- Glossy body shell of a toy racing quadcopter, taken off by hand to reach the battery. It gets hit in crashes.
- Datum: x from the centre plane, y rearward from the middle, z from the ground.
- Front: a lamp hood, about 22 mm wide at roof height, ends at y = −45. On each side a nub (underside z = 79.85) and a ramp (top z = 78.2) reach out to x = ±12.5 at y = −46.6, to hold the shell's edge.
- Rear: 3.4 mm pegs at (±11.3, 50.5) rise from z = 73.5 to 78.7; wire clips pass through them at z = 75.05.
- Side plates: outer faces at x = ±16.5, up to z = 70.6. Screw heads, 3.2 mm across, must stay free at (y, z) = (−30, 51.4), (15, 51.4), (−60.5, 62.6), (54, 63.3).
- Fingers reach under the edge to a plug at y = 40, z up to 56.
- Air must reach the inside. 30,000 a year.

A shell that is hit often and hooked in by hand should bend and spring back, so it is polypropylene with a 1 mm skin. At the nubs the skin already curves down into the shoulder, so it takes up 1.3 mm of the 1.65 mm between ramp and nub. The 0.35 mm to spare is just enough to tilt it in: the 3° that lift its tail over the pegs use up about 0.2 mm along the ramp.

The roof is cut away round the hood, 23.2 mm wide, and its two front horns slide under the nubs. At the rear, two 3.9 mm holes drop over the pegs and the clips lie just above the skin.

The roof peaks at z = 83.4 near the middle and falls toward the tail. The lower edge clears all four screw heads as drawn, two of them by less than 0.2 mm, which is to be tested on the first mouldings. It stands at about z = 64 over the plug, which leaves room for fingers.

Flanks raised by 0.6 mm, with slanting grooves between them, give the sides their relief. Twenty-five 2.9 mm holes let air in ahead of the battery, and a 15.8 mm wide opening runs out at the tail. Side slides in the mould form the flanks.

The model, in build123d:

```python
"""Canopy."""

from build123d import *

TAIL_Y = (47.5, 50.5, 53.3)  # front edge, crest and back of the upright under the shell's tail; the pegs stand on its crest
PEG_X = 11.3
PEG_D = 3.4
SKIN = 1.0
PANEL_UP, SHOULDER_R = 0.6, 5
ROOF = [(-60.5, 78.6), (-8, 82.8), (11, 80.4), (61.5, 73)]  # y and height of the roof's edge
CANOPY_SECTION = [(0, 0.6), (12.3, 0), (15.5, -2), (17.6, -8), (18.1, -40)]  # from the roof's edge
FLANK_SECTION = [(16.6, -7), (17.6 + PANEL_UP, -11), (18 + PANEL_UP, -33)]
CANOPY_EDGE = [(-60.5, 68.6), (-57.8, 66.3), (-56, 60.6), (-52.3, 55.5), (-47.2, 52.6), (-41.7, 51.8), (-37.7, 53.2), (-24.7, 53.2), (-13, 51.7), (-1.2, 51.4), (14, 58.2), (35.2, 64.2), (61.5, 65.3), (61, 70.5), (59, 76)]
PANELS = [[(-60.5, 68.6), (-51, 69), (-37.7, 53.2), (-24.7, 53.2), (-2, 72.6), (-8, 75), (-60.5, 70.8)], [(-13, 51.7), (-1.2, 51.4), (14, 58.2), (31, 63), (19, 71), (4.5, 71)],
          [(18.4, 73.2), (35.4, 63.7), (58, 63.7), (58, 73.2)]]
HOOD_GAP_X, HOOD_GAP_Y, HATCH_X, HATCH_Y = 11.6, -44.6, 7.9, 11
VENT_D, VENT_PITCH, VENT_Y = 2.9, (3.55, 5.3), -24.6
VENT_ROWS = [(3, 0.5), (4, 0.3), (3, -0.3), (4, -1)]  # holes in each row from the middle outward, and the row's shift


def across(half):
    """A whole outline from its right half."""
    return [*half, *((-x, y) for x, y in reversed(half) if x)]


def outline(points, plane=Plane.XY, inset=0.0, r=0.0):
    """A sketch of a polygon on a plane, set in by a wall and with its corners rounded."""
    area = sum(a[0] * b[1] - a[1] * b[0] for a, b in zip(points, [*points[1:], points[0]]))
    with BuildSketch(plane) as sketch:
        Polygon(*(points if area > 0 else points[::-1]), align=None)
        if inset:
            offset(amount=-inset, kind=Kind.INTERSECTION)
        if r:
            fillet(sketch.vertices(), r)
    return sketch.sketch


def level(z):
    return Plane.XY.offset(z)


def station(y):
    """The plane at y, with x and z as its coordinates; it faces forward."""
    return Plane.XZ.offset(-y)


def both(x, y):
    return [(x, y), (-x, y)]


def roof_at(y):
    (y0, z0), (y1, z1) = next(pair for pair in zip(ROOF, ROOF[1:]) if y <= pair[1][0] or pair[1] == ROOF[-1])
    return z0 + (z1 - z0) * (y - y0) / (y1 - y0)


def canopy_body(wall=0.0):
    """The canopy's section along its roof line, or with a wall the room in it."""
    ys = [ROOF[0][0] - 2, *(y for y, _ in ROOF[1:-1]), ROOF[-1][0] + 2]
    with BuildPart() as body:
        for y, next_y in zip(ys, ys[1:]):
            run = Vector(0, next_y - y, roof_at(next_y) - roof_at(y))
            extrude(outline([(x, z + roof_at(y)) for x, z in across(CANOPY_SECTION)], station(y), inset=wall, r=SHOULDER_R - wall), run.length, dir=run.normalized())
    return body.part


wide, top = CANOPY_SECTION[-1][0] + 2, 90
with BuildPart() as canopy:
    add(canopy_body())
    for panel in PANELS:  # raised flanks, with a slanting groove between them
        with BuildPart(mode=Mode.PRIVATE) as flank:
            extrude(outline(panel, Plane.YZ), wide, both=True)
            loft([outline([(x, z + roof_at(y)) for x, z in across(FLANK_SECTION)], station(y)) for y, _ in ROOF], ruled=True, mode=Mode.INTERSECT)
        add(flank.part)
    extrude(outline([*CANOPY_EDGE, (CANOPY_EDGE[-1][0], top), (CANOPY_EDGE[0][0], top)], Plane.YZ), wide, both=True, mode=Mode.INTERSECT)
    add(canopy_body(SKIN), mode=Mode.SUBTRACT)
    with BuildSketch(level(top)):
        with Locations((0, HOOD_GAP_Y)):
            Rectangle(2 * HOOD_GAP_X, 40, align=(Align.CENTER, Align.MAX))
        with Locations((0, HATCH_Y)):
            RectangleRounded(2 * HATCH_X, 60, 1, align=(Align.CENTER, Align.MIN))
        with Locations(*both(PEG_X, TAIL_Y[1])):
            Circle(PEG_D / 2 + 0.25)
        for k, (count, shift) in enumerate(VENT_ROWS):
            with Locations(*{(way * k * VENT_PITCH[0], VENT_Y + shift) for way in (1, -1)}):
                with GridLocations(0, VENT_PITCH[1], 1, count):
                    Circle(VENT_D / 2)
    extrude(amount=-20, mode=Mode.SUBTRACT)

result = canopy.part
```
